This is the front half of the cover that forms a toy robot's left shoulder and carries its arm. The origin is where the arm's swing axis (x, outward) and spread axis (y) cross; z is up.

Inboard, the cover grips a crank: a 10 mm neck from x -16 to -12.5, then a 15 mm head to x -10.7. An O-ring needs 1.5 mm between the head and the cover's wall. The torso ends at x -16.4.

The arm's drum, 15.8 mm to each side of y = 0, turns about y on a pivot that the covers provide; its bore is 5.6 mm in front. Outboard it is round, 21 mm in radius; inboard it is cut back to clear the crank. An O-ring in the back half presses it forward. It hangs 16 degrees outward, where a nearly upright face at x -10.3 must be stopped, and rises 60 degrees more, until a fin on its outboard side meets the outer end of the cover's roof, near x 18, z 16.

The back half meets this one at y = 0. It has 4.4 mm sockets, 1.3 mm deep, with 2.9 mm holes behind them, at x 0, z 0 and at x -10.2, z 21.8. A child may push 20 N at the hand, 120 mm away. Yearly need: 100,000.

The cover is both armour and bearing, so I mould it in ABS as a shell 19 mm deep with walls of about 2 mm, open below and outward for the arm.

A 5.2 mm boss on the spread axis is the arm's pivot and takes a tapping screw from behind, so no separate pin is needed. Round it, a narrow ring stands 0.05 mm off the drum and takes its thrust. A cap closes the front at 22.4 mm. A second boss is tied to the roof by a short rib, and a spigot on each boss centres the back half.

Half a 10.2 mm bore in the inner wall fits the crank's neck. That wall's inside lies at x -14, which leaves the ring its 1.5 mm.

The 20 N at the hand makes 2.4 N m, or about 230 N at a stop 10 mm below the axis. So the stop is a rib that runs the cover's full depth and is backed by the side wall. If the back half has the same rib, each sees about 4 MPa.

The part in CadQuery (millimetres):

```python
"""Left shoulder front."""

import math
import cadquery as cq

UP = cq.Vector(0, 0, 1)
WALL, PLAY = 1.8, 0.2
DRAFT = 1.0
EASE = 0.7
RAISED, SUNK, LINE = 0.6, 0.5, 0.8  # panels and panel lines
EDGE = 1.0  # radius on the armour's edges


def turned(a, b, degrees):
    c, s = math.cos(math.radians(degrees)), math.sin(math.radians(degrees))
    return a * c - b * s, a * s + b * c


def box(a0, a1, b0, b1):
    return [(a0, b0), (a1, b0), (a1, b1), (a0, b1)]


THRUST = 0.05
BOSS_D, PILOT_D, PILOT_DEEP, SPIGOT_D, SPIGOT = 5.2, 2.1, 12, 4.2, 1.2
PAULDRON_SCREWS = [(0, 0), (-10.2, 21.8)]
PAULDRON = [(-15.8, -10.5, 3), (-16, 12, 40), (-13, 29.3, 2.2), (-5.5, 26, 3), (-3, 23.9, 1), (13, 24, 21), (22.8, 8.3, 2.2), (13.2, 0.5, 0.6), (18.8, -2.8, 1.4), (17.8, -9.8, 2.2), (8.8, -17, 3), (-8, -17.2, 3)]
PAULDRON_DEPTH = 19
DRUM_HALF = 15.8
PAULDRON_ROOM = [(-20, -11.6), (-14, -11.6), (-14, 11.8, 38), (-11.6, 27.2, 0.6), (-6.4, 24.4), (-3.6, 22), (10.5, 22.2, 19), (16.4, 14.9), (26, 22.4), (26, -25), (-20, -25)]  # open below and outward
DISC = [(0, 20.6), (7.6, 20.6), (7.9, DRUM_HALF + THRUST), (9.1, DRUM_HALF + THRUST), (9.2, 18), (12, 18), (12, 19.5), (9.9, 19.6), (9.2, 22.4, 1.6), (0, 22.4)]  # radius and depth
KEYHOLE = [(-4.6, 12.3), (-6.3, 16.2), (-8.4, 17), (-10.2, 15.6), (-10.2, 13.6), (-8.4, 10)]
PAULDRON_LINES = [[(-12.8, 0.8), (-14.6, 0.8)], [(-12.8, -1.2), (-14.6, -1.2)], [(13, 3), (19.6, 8.6), *(turned(21.4, 0, angle) for angle in range(36, 101, 8)), (-6, 22.4)]]
DIMPLES = [(-11.4, -8.3, 2.6), (-4, -13.7, 2.6), (5.4, -13.2, 2.6), (13.2, -7.4, 3.4)]
ARM_STOP, PAULDRON_TIE = box(-14.6, -10.5, -11.2, -9.4), [(-9.4, 23.4), (-8, 26.2)]
CRANK_NECK_D = 10


def front(depth=0.0):
    """The workplane at that depth in front of the parting plane."""
    return cq.Workplane("XZ", origin=(0, -depth, 0))


def stroke(points, width=LINE):
    """The outline of a line of that width through the points."""
    p = [cq.Vector(*q) for q in points]
    sides = [(b - a).normalized().cross(UP) for a, b in zip(p, p[1:])]
    mitres = [(a + b) * (width / 2 / (1 + a.dot(b))) for a, b in zip([sides[0], *sides], [*sides, sides[-1]])]
    there = [q + m for q, m in zip(p, mitres)]
    back = [q - m for q, m in zip(p, mitres)][::-1]
    return [(v.x, v.y) for v in there + back]


def contour(plane, outline, inset=0.0):
    """An outline as a wire on a workplane, moved inward by inset."""
    p = [cq.Vector(*q[:2]) for q in outline]
    hand = math.copysign(1, sum(a.cross(b).z for a, b in zip(p, p[1:] + p[:1])))
    corners = []
    for i, q in enumerate(p):
        a, b = (q - p[i - 1]).normalized(), (p[(i + 1) % len(p)] - q).normalized()
        q = q + UP.cross(a + b) * (hand * inset / (1 + a.dot(b)))
        path = [q]
        if len(outline[i]) > 2:
            r = max(outline[i][2] - inset * hand * math.copysign(1, a.cross(b).z), 0.2)
            half = math.acos(a.dot(b)) / 2
            path = [
                q - a * (r * math.tan(half)),
                q + (b - a).normalized() * (r * (1 / math.cos(half) - 1)),
                q + b * (r * math.tan(half)),
            ]
        corners.append([(v.x, v.y) for v in path])

    wire = plane.moveTo(*corners[0][0])
    for i, corner in enumerate(corners):
        if i:
            wire = wire.lineTo(*corner[0])
        if len(corner) == 3:
            wire = wire.threePointArc(corner[1], corner[2])
    return wire.close()


def prism(outline, start, end, inset=0.0):
    """An outline drawn straight from depth start to depth end."""
    return contour(front(start), outline, inset).extrude(end - start)


def drafted_prism(outline, start, end, draft):
    """An outline drawn from depth start to depth end, narrowing by the draft on its way."""
    inset = (end - start) * math.tan(math.radians(draft))
    wires = [contour(front(start), outline).val(), contour(front(end), outline, inset).val()]
    return cq.Workplane(obj=cq.Solid.makeLoft(wires, True))


def post(at, start, end, d):
    """A round post or hole of diameter d."""
    return front(start).moveTo(*at).circle(d / 2).extrude(end - start)


def drafted_post(at, start, end, d, draft):
    """A round post or hole of diameter d at depth start, narrowing by the draft toward end."""
    high = end - start
    tip = d / 2 - high * math.tan(math.radians(draft))
    return cq.Workplane(
        obj=cq.Solid.makeCone(d / 2, tip, high, cq.Vector(at[0], -start, at[1]), cq.Vector(0, -1, 0))
    )


def lathed(profile, at=(0, 0)):
    """A turned shape from (radius, depth) or (radius, depth, corner radius) about the pull through at."""
    plane = cq.Plane(origin=(at[0], 0, at[1]), xDir=(1, 0, 0), normal=(0, 0, -1))
    return contour(cq.Workplane(plane), profile).revolve(360, (0, 0, 0), (0, 1, 0))


def boss_d(d, depth):
    """A drafted boss's diameter so far from its tip."""
    return d + 2 * depth * math.tan(math.radians(EASE))


def rib(outline):
    return drafted_prism(outline, -2, 50, -EASE)


def pilot_boss(at):
    """A boss that stands from the wall down to the parting plane, with a blind bore."""
    bore = drafted_post(at, -3, PILOT_DEEP, boss_d(PILOT_D, 3), EASE)
    return drafted_post(at, -2, 50, BOSS_D, -EASE).cut(bore)


def spigot(at):
    """The pilot boss's tip, which centres the other half."""
    bore, r = PILOT_D / 2, SPIGOT_D / 2
    return lathed([(bore, 0), (bore + 0.1, -SPIGOT), (r - 0.3, -SPIGOT), (r, 0.3 - SPIGOT), (r, 0)], at)


def make_left_shoulder_front():
    plate, face = PAULDRON_DEPTH - WALL, PAULDRON_DEPTH

    cover = drafted_prism(PAULDRON, 0, face, DRAFT).faces("<Y").edges().fillet(EDGE)
    cover = cover.union(prism(KEYHOLE, face - 1, face + RAISED, inset=-1.4))
    cover = cover.union(post((0, 0), face - 1, face + 0.3, 2 * DISC[1][0] + 2))

    cover = cover.cut(prism(KEYHOLE, face - 0.2, face + 2, inset=0.2))
    for line in PAULDRON_LINES:
        cover = cover.cut(prism(stroke(line), face - SUNK, face + 2))
    for x, z, d in DIMPLES:
        cover = cover.cut(post((x, z), face - SUNK, face + 2, d))

    room = (
        drafted_prism(PAULDRON_ROOM, -1, plate, DRAFT)
        .union(post((0, 0), plate - 1, face + 1, 2 * DISC[1][0] + 1))
        .cut(pilot_boss(PAULDRON_SCREWS[1]))
        .cut(rib(ARM_STOP))
        .cut(rib(stroke(PAULDRON_TIE, 3)))
    )
    cover = cover.cut(room)

    cover = cover.union(lathed(DISC))
    cover = cover.union(pilot_boss(PAULDRON_SCREWS[0]).intersect(post((0, 0), 0, DISC[0][1] + 0.5, 12)))

    # on the crank's neck, where it slips when the arm is turned by hand
    neck = cq.Workplane("YZ", origin=(-20, 0, 0)).circle((CRANK_NECK_D + PLAY) / 2).extrude(8)
    cover = cover.cut(neck)

    for at in PAULDRON_SCREWS:
        cover = cover.union(spigot(at))
    return cover


result = make_left_shoulder_front()
```
